Sensor leads from a factory robot end at a circuit board, which needs a housing on the plate at the robot's rear. Positions are from the housing's centre on that plate, seen from behind: x to the right, y up.

- Plate: M6 threads at x ±95, y ±60; a Ø30 cable hole at x 72, y 0.
- Room: 145 mm upward, where a disc turns, and 160 mm downward.
- Board: 160 × 124 × 1.6 mm, centred at x −70, on four M3 screws 148 × 112 mm apart. Two of the M6 plate screws reach under its edges; head and washer take 7 mm.
- Lid: 380 × 160 mm, corner radius 12, four M6 screws at x ±177, y ±67. A 3 mm sponge gasket is squeezed to 2 mm by lands on the lid.
- IP64, with knocks from people and trolleys.
- 1,200 a year.

Knocks rule out thin sheet or plastic here, and 1,200 a year is few for a die, so the box is sand cast in A356 and milled on its sealing faces.

It stands 71 mm off the plate. With draft, the wall grows from 5.7 mm at the mouth to about 8.5 mm at the floor; the mouth's width is what the gasket seals on. The lid's threads sit in thickened corners outside the gasket's inner edge, so none of their holes opens into the room.

Four tapered bosses carry the board 28 mm off the plate. That leaves 13 mm over the heads of the plate screws for solder joints. The cable hole lies beside the board, so leads can bend up to its face without passing under it.

The floor is 8 mm thick, with clearance holes for the M6 screws and a Ø30 way in line with the plate's. These do open into the room, and no gasket lies under the floor. For IP64 each screw therefore takes a bonded sealing washer under its head, and the way a grommet that seals round every lead.

The model, in CadQuery:

```python
"""Connection box."""

from math import radians, tan
import cadquery as cq

DRAFT = 1.3
PITCH = {3: 0.5, 6: 1}
CLEAR = {6: 6.6}
DRILL_POINT = 140
BOX_W = 380
BOX_H = 160
BOX_DEEP = 71
BOX_WALL = 7
BOARD_W = 160
BOARD_H = 124
BOARD_LIFT = 28
BOARD_OFF = -70
BOSS_D = 11


def slab(shape, level, amount, edge):
    """A drafted extrusion whose far edges are rounded."""
    return (
        cq.Workplane("XY", origin=(0, 0, level))
        .placeSketch(shape)
        .extrude(-amount, taper=DRAFT)
        .faces("<Z")
        .edges()
        .fillet(edge)
    )


def tapped_holes(at, level, d, depth):
    """What tapped blind holes take away, down from their mouths."""
    drill = d - PITCH[d]
    drilled = depth + 2 * PITCH[d]
    tip = drilled + drill / 2 * tan(radians(90 - DRILL_POINT / 2))
    cutter = (
        cq.Workplane("XZ")
        .polyline([
            (0, 0),
            (d / 2, 0),
            (d / 2, -depth),
            (drill / 2, -depth),
            (drill / 2, -drilled),
            (0, -tip),
        ])
        .close()
        .revolve(360, (0, 0, 0), (0, 1, 0))
        .val()
    )
    return (
        cq.Workplane("XY", origin=(0, 0, level))
        .pushPoints(at)
        .eachpoint(lambda loc: cutter.moved(loc), True, True)
    )


BOX_SCREWS, BOX_WAY, BOX_FLOOR = [(sx * 95, sy * 60) for sy in (1, -1) for sx in (1, -1)], (72, 0, 30), 8
LID_SCREWS = [(sx * (BOX_W / 2 - 13), sy * (BOX_H / 2 - 13)) for sx in (1, -1) for sy in (1, -1)]
BOARD_HOLES = [(sx * (BOARD_W / 2 - 6) + BOARD_OFF, sy * (BOARD_H / 2 - 6)) for sx in (1, -1) for sy in (1, -1)]
BOX_RIM = cq.Sketch().rect(BOX_W, BOX_H).vertices().fillet(12).reset()

# the room leaves a solid block for a lid screw in each corner
x0, x1 = BOX_W / 2 - 23, BOX_W / 2 - BOX_WALL
y0, y1 = BOX_H / 2 - 23, BOX_H / 2 - BOX_WALL
BOX_ROOM = (
    cq.Sketch()
    .polygon([
        (x1, -y0), (x1, y0), (x0, y0), (x0, y1),
        (-x0, y1), (-x0, y0), (-x1, y0), (-x1, -y0),
        (-x0, -y0), (-x0, -y1), (x0, -y1), (x0, -y0),
        (x1, -y0),
    ])
    .vertices(">X or <X or >Y or <Y")
    .fillet(5)
    .reset()
    .vertices(cq.selectors.BoxSelector((-x0 - 1, -y0 - 1, -1), (x0 + 1, y0 + 1, 1)))
    .fillet(8)
    .reset()
)


def box_casting():
    walls = (
        cq.Workplane("XY", origin=(0, 0, BOX_FLOOR))
        .placeSketch(BOX_RIM)
        .extrude(BOX_DEEP - BOX_FLOOR, taper=DRAFT)
    )
    room = slab(BOX_ROOM, BOX_DEEP + 4, BOX_DEEP + 4 - BOX_FLOOR, 3)

    long = BOARD_LIFT - BOX_FLOOR
    boss = cq.Solid.makeCone(BOSS_D / 2, BOSS_D / 2 - long * tan(radians(5)), long)
    bosses = (
        cq.Workplane("XY", origin=(0, 0, BOX_FLOOR))
        .pushPoints(BOARD_HOLES)
        .eachpoint(lambda loc: boss.moved(loc), True, True)
    )

    return (
        slab(BOX_RIM, BOX_FLOOR, BOX_FLOOR, 4)
        .union(walls)
        .cut(room)
        .union(bosses)
        # the roots of the bosses
        .edges("%CIRCLE")
        .filter(lambda e: abs(e.radius() - BOSS_D / 2) < 1e-3 and abs(e.Center().z - BOX_FLOOR) < 0.1)
        .fillet(3)
    )


panel_screws = cq.Workplane("XY").pushPoints(BOX_SCREWS).circle(CLEAR[6] / 2).extrude(BOX_FLOOR)
cable_way = cq.Workplane("XY").center(*BOX_WAY[:2]).circle(BOX_WAY[2] / 2).extrude(BOX_FLOOR)

result = (
    box_casting()
    .cut(tapped_holes(LID_SCREWS, BOX_DEEP, 6, 16))
    .cut(tapped_holes(BOARD_HOLES, BOARD_LIFT, 3, 8))
    .cut(panel_screws)
    .cut(cable_way)
)
```
